Each hollow side wall of a laser cutter's welded bed is also a fume duct, and needs a bottom that closes it and leads its load into the legs. From the wall's front end and inner face, the wall is 4716 mm long and 185 mm wide over its two 12 mm plates, the duct ends 3234 mm back, legs, the first 250 mm long and the others 150, stand 182.5, 1885, 2665, 3445 and 4225 mm back with up to 15.5 kN each, and a 2 mm skirt hangs below by 6.6 mm holes 160 mm out, at 220, 447.5, 1267.5, 2087.5, 2462.5, 3282.5, 4102.5 and 4380 mm. A 6 mm lead with an M12 plug comes along the underside from the rear and rises inside the wall about 4540 mm back; the two walls mirror each other, so 240 are needed a year.

This plate has to seal a duct, spread the legs' load, hold a skirt and let one lead in. I laser-cut it from 12 mm S235, 4716 x 185 mm, so its long edges lie flush with the wall plates' outer faces and can be welded from outside. It weighs 4.716 x 0.185 x 0.012 x 7850 = 82 kg.

Eight M6 threads take the skirt. The plate gives them two diameters of depth, and each hole's edge stays 10 mm clear of the outer wall plate. They are drilled and tapped before welding, while the plate still lies flat.

The lead's plug passes a slot of 90 x 30 mm, centred 4550 mm back. That is well behind the end of the duct, so no air leaks in there. Just behind it, two slots leave a 6 mm web for a cable tie.

Every hole goes right through. Turned over, the same plate therefore fits the opposite wall.

The model, in FreeCAD:

```python
"""Wall floor, drawn in the machine's coordinates: the wall's front end is at x = -20, its inner face at y = 915. Back is -x, outward +y, up +z."""

import FreeCAD as App
import Part
from FreeCAD import Vector

T = 2  # sheet of all covers, bent at an inside radius of T
SKIRT_Z = (190, 305)
FRONT_X = -280
REAR_X = (-4750, -4310)
PANEL_L, SKIRT_PITCH = (FRONT_X - REAR_X[1]) / 2, 820  # two panels a side; the skirts' screws lie clear of the legs
PANEL_X = (REAR_X[1] + PANEL_L / 2, FRONT_X - PANEL_L / 2)
PLATE = 12
BED_X = (-4736, -20)
WALL_Y = (915, 1100)
WALL_Z = (204, 740)
BED_Z = WALL_Z[0] - PLATE
TIE_SLOT = (10, 4, 10)
TAIL_WAY = (-4560, 1050)
TAIL_WAY_D = 30
Z = Vector(0, 0, 1)
SIDES = (-1, 1)  # near, far

FLOOR_TIE = Vector(TAIL_WAY[0] - 80, TAIL_WAY[1] - 10, BED_Z)
SKIRT_HOLES = [x + k * SKIRT_PITCH for x in PANEL_X for k in (-1, 0, 1)]
SKIRT_SCREWS = [Vector(x, 1075, SKIRT_Z[0]) for x in (-4400, *SKIRT_HOLES, -240)]


def block(xs, ys, zs):
    return Part.makeBox(xs[1] - xs[0], ys[1] - ys[0], zs[1] - zs[0], Vector(xs[0], ys[0], zs[0]))


def drill(places, d, depth):
    return [Part.makeCylinder(d / 2, depth, p, Z) for p in places]


def slots(places, length, width, depth):
    """Round-ended slots along x, from each place up."""
    r = width / 2
    a = length / 2 - r
    outline = Part.Wire([
        Part.LineSegment(Vector(-a, -r, 0), Vector(a, -r, 0)).toShape(),
        Part.Arc(Vector(a, -r, 0), Vector(a + r, 0, 0), Vector(a, r, 0)).toShape(),
        Part.LineSegment(Vector(a, r, 0), Vector(-a, r, 0)).toShape(),
        Part.Arc(Vector(-a, r, 0), Vector(-a - r, 0, 0), Vector(-a, -r, 0)).toShape(),
    ])
    slot = Part.Face(outline).extrude(Z * depth)
    return [slot.translated(p) for p in places]


def tie_slots(places, t):
    length, width, pitch = TIE_SLOT
    more = max(t - width, 0)
    centres = [p + Vector(0, s * (pitch + more) / 2, 0) for p in places for s in SIDES]
    return slots(centres, max(length, 2 * more), width + more, t)


floor = block(BED_X, WALL_Y, (BED_Z, WALL_Z[0]))
floor = floor.cut(
    drill(SKIRT_SCREWS, 6, T + PLATE)
    + slots([Vector(TAIL_WAY[0] - 10, TAIL_WAY[1] - 10, BED_Z)], 90, TAIL_WAY_D, PLATE)
    + tie_slots([FLOOR_TIE], PLATE)
)

result = floor
Part.show(result)
```
